This lid closes the dry box of a pool robot, 2.5 m deep, 40,000 a year. From the centre of the box's rim, z up: the opening is 130 x 94 mm, and a soft 3 mm cord lies in a groove that starts 3 mm outside it. Screws of 3.9 mm stand at (0, ±60) and (±76.5, ±37.5); four more at (±50, ±59.5) hang the box from a deck, which seats at z = 3. The deck leaves 45 mm of height within x = ±54.6, but 7 mm beyond ±65.6. A cord eye, put into the deck from below at x = 45, has its foot at z = 42 and needs backing there. Inside, plugs near the middle rise to 25 mm with leads above. Foam pads on the battery at (±41, ±26) reach z = -0.5 and want squeezing from 4 to 2.9 mm. A control neck seats at (-15, 0, 44.5), with a 47.7 mm spigot, a 47 x 2 mm O-ring and three 2.9 mm screws evenly spaced at 40.5 mm radius, one of them toward +x. Two M4 water electrodes pass at (55, ±11).

The deck allows height only in the middle, so the lid is a flat 3 mm flange with a dome from x = -53 to 37 mm. The dome clears the plugs and their leads, and its top seats the control neck at 44.5 mm.

PC-ABS is tough and keeps its shape under a steady seal load. The flange has an ear at each screw. A skirt 9 mm deep at each end locates the lid in the box and stiffens the ends against the cord's push. A thin rib along the top stiffens both shoulders, and also parts the two electrodes. It ends 3 mm short of the flange's edge, so a water film between them is not broken, but has to creep round it, some 40 mm instead of 22.

The neck's O-ring seals radially in a groove round the spigot, with about 22% squeeze, so it does not depend on the three screws.

Ribs inside reach down to the pads and hold the battery. The mould parts at the edge of the sealing face, which keeps flash off the cord.

The part in CadQuery (millimetres):

```python
"""Housing lid. The box's rim, the brief's z = 0, lies at z = 190 here."""

import math
import cadquery as cq

WALL = 3
THIN = 2.5
DRY_WALL = 3  # walls of the sealed unit
DRAFT = 1
BIG_CLEAR = 4.3
SMALL_PILOT = 2.3
SMALL_BOSS = 6.6
DECK_Z = 238
GRIP_Z = 200
GRIP_X = 68
DECK_SCREW = (50, 59.5)
EYE_X = 45
BOX_X = 68
BOX_Y = 50
BOX_R = 14
BOX_RIM = 190
GROOVE_W = 4
LID_SCREWS = [(0, 60), (0, -60), (76.5, 37.5), (76.5, -37.5), (-76.5, 37.5), (-76.5, -37.5)]
DOME_X, DOME_HALF, LID_TOP = -8, 45, 234.5
ELECTRODE = (55, 11)
CRADLE_Z = 148.5
CRADLE_T = 2
BATTERY = (93, 68, 35)  # nine 18650 cells in two staggered rows
BATTERY_Z = CRADLE_Z + CRADLE_T
PAD_AT = (41, 26)
PAD_GAP = 2.9
KNOB_X = -15
EAR_R = 40.5
NECK_HOLE = 48
SPIGOT_L = 5
NECK_SEAL = (1.4, 2.9)


def tan(degrees):
    return math.tan(math.radians(degrees))


def polar(radius, degrees):
    return radius * math.cos(math.radians(degrees)), radius * math.sin(math.radians(degrees))


def corners(x, y):
    return [(sx * x, sy * y) for sx in (-1, 1) for sy in (-1, 1)]


def boss(d, tip, root):
    """A screw boss, d across at its tip, drafted toward its root."""
    return spun((0, tip), (d / 2, tip), (d / 2 + tan(0.65) * abs(root - tip), root), (0, root))


def spun(*points):
    """A body of revolution about Z from (radius, z) points."""
    return cq.Workplane("XZ").polyline(points).close().revolve(360, (0, 0), (0, 1))


def pilot(d, mouth, floor, draft=0.65):
    """A cored hole with a lead-in at its mouth."""
    lead = math.copysign(0.4, floor - mouth)
    return spun((0, mouth), (d / 2 + 0.4, mouth), (d / 2, mouth + lead), (d / 2 - tan(draft) * abs(floor - mouth - lead), floor), (0, floor))


def rib(x0, x1, y0, y1, tip, root, draft=0.6):
    """A rib along Z with these sizes at its tip, drafted toward its root."""
    grow = tan(draft) * abs(root - tip)
    return (
        cq.Workplane("XY", origin=((x0 + x1) / 2, (y0 + y1) / 2, tip))
        .rect(x1 - x0, y1 - y0)
        .workplane(offset=root - tip)
        .rect(x1 - x0 + 2 * grow, y1 - y0 + 2 * grow)
        .loft(ruled=True)
    )


def tapered(sketch, z0, z1, draft=DRAFT):
    """A sketch at z0, drawn up or down to z1 and narrowing on the way."""
    solid = cq.Workplane("XY").placeSketch(sketch).extrude(abs(z1 - z0), taper=draft)
    return (solid if z1 > z0 else solid.mirror("XY")).translate((0, 0, z0))


def rounded(x, y, radius):
    """A rounded rectangle from its half sizes."""
    return cq.Sketch().rect(2 * x, 2 * y).vertices().fillet(radius).reset()


EARS = [(KNOB_X + x, y) for x, y in (polar(EAR_R, a) for a in (0, 120, 240))]


def rim_outline():
    """The flange between the housing and its lid, with an ear at each screw."""
    wide = GROOVE_W + THIN
    return (
        rounded(BOX_X + wide, BOX_Y + wide, BOX_R + wide)
        .push(LID_SCREWS + corners(*DECK_SCREW))
        .circle(5)
        .reset()
        .clean()
    )


def dome(inset):
    return (
        tapered(rounded(DOME_HALF - inset, BOX_Y - inset, BOX_R - inset), BOX_RIM, LID_TOP - inset)
        .translate((DOME_X, 0, 0))
        .faces(">Z")
        .edges()
        .fillet(4 - inset)
    )


top, hole, (wide, deep), eye, low = BOX_RIM + DRY_WALL, NECK_HOLE / 2, NECK_SEAL, DECK_Z - 2 * WALL - 0.1, GRIP_Z - WALL - 0.6
spine = (
    cq.Workplane("XZ")
    .polyline([(-BOX_X - 4, top - 1), (BOX_X + 4, top - 1), (BOX_X + 4, low), (GRIP_X - 6, low), (EYE_X + 3, eye), (DOME_X - DOME_HALF + 2, eye), (6 - GRIP_X, low), (-BOX_X - 4, low)])
    .close()
    .extrude(2, both=True)
)
lid = tapered(rim_outline(), BOX_RIM, top).union(dome(0))
lid = lid.union(spine.intersect(rib(-BOX_X - 3, BOX_X + 3, -0.8, 0.8, eye, top - 1)))  # stiffens both shoulders, parts the electrodes and backs the cord eye
lid = lid.cut(dome(DRY_WALL))

inset = DRY_WALL + 0.3  # a skirt at each end locates the lid, and keeps it flat on the O-ring
skirt = tapered(rounded(BOX_X - inset, BOX_Y - inset, BOX_R - inset), BOX_RIM, BOX_RIM - 9, 1.5)
skirt = skirt.cut(tapered(rounded(BOX_X - inset - 2.3, BOX_Y - inset - 2.3, BOX_R - inset - 2.3), BOX_RIM - 9, BOX_RIM))
for x0, x1 in ((-80, DOME_X - DOME_HALF + 2), (DOME_X + DOME_HALF - 2, 80)):
    lid = lid.union(skirt.intersect(rib(x0, x1, -60, 60, BOX_RIM - 9, BOX_RIM, DRAFT)))

toe = BATTERY_Z + BATTERY[2] + PAD_GAP
for y in [s * (PAD_AT[1] + k) for s in (-1, 1) for k in (-6, 0, 6)]:  # ribs that hold the battery down
    lid = lid.union(rib(DOME_X - DOME_HALF + 2, 5 - PAD_AT[0], y - 0.7, y + 0.7, toe, LID_TOP - 2))
    lid = lid.union(rib(PAD_AT[0] - 5, PAD_AT[0] + 5, y - 0.8, y + 0.8, toe, BOX_RIM + 1))

lid = lid.union(boss(2 * (hole + wide + THIN), LID_TOP - SPIGOT_L, LID_TOP - DRY_WALL).translate((KNOB_X, 0, 0)))
for x, y in EARS:
    lid = lid.union(boss(SMALL_BOSS + 0.6, LID_TOP - 11, LID_TOP - 1).translate((x, y, 0)))
for x, y in EARS:
    lid = lid.cut(pilot(SMALL_PILOT, LID_TOP, LID_TOP - 8.5).translate((x, y, 0)))
lid = lid.cut(pilot(2 * (hole + wide), LID_TOP, LID_TOP - deep, 0).translate((KNOB_X, 0, 0)))  # the O-ring seals radially
lid = lid.cut(pilot(NECK_HOLE, LID_TOP - deep, LID_TOP - SPIGOT_L - 1, 0).translate((KNOB_X, 0, 0)))

lid = (
    lid.copyWorkplane(cq.Workplane("XY", origin=(0, 0, top)))
    .pushPoints(LID_SCREWS + corners(*DECK_SCREW))
    .hole(BIG_CLEAR)
    .pushPoints([(ELECTRODE[0], -ELECTRODE[1]), ELECTRODE])
    .cboreHole(4.1, 7.5, 1.2)
)

result = lid
```
